A rubber nozzle wipes the floor under a robot vacuum cleaner. Its flange lies on the bin's door, and something must hold it there along its whole length. That is this part's job.

- Flange: 192 mm long, 1 mm thick.
- Three collars on the door pass through the flange at x −91, 0 and 91. They are 4.2 mm in diameter and 0.8 mm high, each with a pilot for a 2.2 mm screw (head 4.2 mm across, 1.8 mm high).
- The nozzle's rear blade stands 2.7 mm ahead of the collars' centres and must stay free to bend.
- The flange ends 4 mm behind those centres.
- The floor is 10 mm from the collars' ends; rug edges up to 5 mm high pass below.
- Sills drag on the nozzle with up to 7 N.
- Production: 50,000 a year.

A flat bar does it: ABS, injection moulded, 193 mm long and 7.1 mm wide. It covers the flange's full length and stops 0.1 mm short of the blade, so the rubber is backed right up to where it bends.

It bears on the three collars, so the screws squeeze the 1 mm rubber to 0.8 mm beside them and no further. The collars also pass through the flange and take the 7 N of drag. Between screws, 91 mm apart, a bar this thin presses only lightly. There it just keeps the flange from lifting.

Thickness is limited from below. At 2 mm, plus 1.8 mm of screw head, about 6 mm remains to the floor, enough for a 5 mm rug edge. The sides lean 5° and the corners have a 2.5 mm radius. Three 2.6 mm holes pass the screws.

CAD program (CadQuery, mm):

```python
"""Lip clamp, drawn upside down: +z points to the floor and +y forward. The collars' centres lie on y = -87.5, and their ends on z = 77.3."""

import cadquery as cq

WALL = 2
SMALL_CLEAR = 2.6
DOOR_TOP = 76.5
LIP_SCREWS = [(x, -87.5) for x in (-91, 0, 91)]
LIP_COLLAR = (4.2, 0.8)
NOZZLE_Y = -82.6
NOZZLE_WIDE = 2
LIP_X = 96
LIP_BLADE = 1.2
CLAMP_Z, CLAMP_REAR = DOOR_TOP + LIP_COLLAR[1], -92
CLAMP_FRONT = NOZZLE_Y - NOZZLE_WIDE / 2 - LIP_BLADE - 0.1

outline = cq.Sketch().rect(2 * LIP_X + 1, CLAMP_FRONT - CLAMP_REAR).vertices().fillet(2.5).reset()

clamp = (
    cq.Workplane("XY", origin=(0, (CLAMP_REAR + CLAMP_FRONT) / 2, CLAMP_Z))
    .placeSketch(outline)
    .extrude(WALL, taper=5)
)

holes = (
    cq.Workplane("XY", origin=(0, 0, CLAMP_Z))
    .pushPoints(LIP_SCREWS)
    .circle(SMALL_CLEAR / 2)
    .extrude(WALL)
)

result = clamp.cut(holes)
```
